- Holds a stirrer motor on its mount. The user loosens it by hand to lift the motor off before each steam cycle.
- Datum: the vertical axis of the mount. The screw points inward, toward it.
- The motor stands on an aluminium sleeve, 41 mm outside and 30 mm inside, with an M5 thread through its wall.
- Inside is a steel spigot with a groove, 6 mm wide and 27.6 mm across its floor. The screw's tip must reach that floor.
- It must keep the motor from lifting and from turning: 0.4 N m of reaction.
- Fingers give about 0.3 N m. No tool.
- Splashes of water and ethanol; 300 a year.

Can fingers hold the motor by friction alone? At 0.3 N m an M5 screw presses with about 0.3 / (0.2 x 0.005) = 300 N. With a friction of 0.15, the tip at 13.8 mm and the sleeve's far wall at 15 mm resist 0.15 x 300 x 0.0288 = 1.3 N m, three times the motor's reaction. So no key is needed.

The shank is 11 mm long. With its tip on the groove's floor, the head stands 24.8 mm from the axis, 4.3 mm off the sleeve, so it can never land before the tip does. The tip has a 0.6 mm chamfer.

The head is 16 mm across and 12 mm long. Its outer 7 mm are milled to two flats, 11 mm apart, which give the fingers a lever. The inside corners are rounded to 3 mm.

It is turned from 304, which is enough here, away from the culture.

CAD program (CadQuery, mm):

```python
"""Lock screw. Z is its own axis, with the origin under the head; the tip points to -Z, which is inward on the mount."""

import cadquery as cq

POST_FLATS = 11
LOCK_THREAD = (5, 0.8)
LOCK_HEAD = 16
LOCK_HEAD_H = 12
LOCK_WING_H = 7
LOCK_SHANK = 11

shank = (
    cq.Workplane("XY")
    .circle(LOCK_THREAD[0] / 2)
    .extrude(-LOCK_SHANK)
    .faces("<Z")
    .chamfer(0.6)
)

head = (
    cq.Workplane("XY")
    .circle(LOCK_HEAD / 2)
    .extrude(LOCK_HEAD_H)
    .faces("<Z")
    .chamfer(1)
    .faces(">Z")
    .chamfer(1.5)
)

# Two flats along X, for the fingers.
wings = (
    cq.Workplane("YZ", origin=(0, 0, LOCK_HEAD_H - LOCK_WING_H))
    .pushPoints([(POST_FLATS / 2 + 10, 20), (-POST_FLATS / 2 - 10, 20)])
    .rect(20, 40)
    .extrude(20, both=True)
    .edges("|X")
    .fillet(3)
)

result = shank.union(head).cut(wings)
```
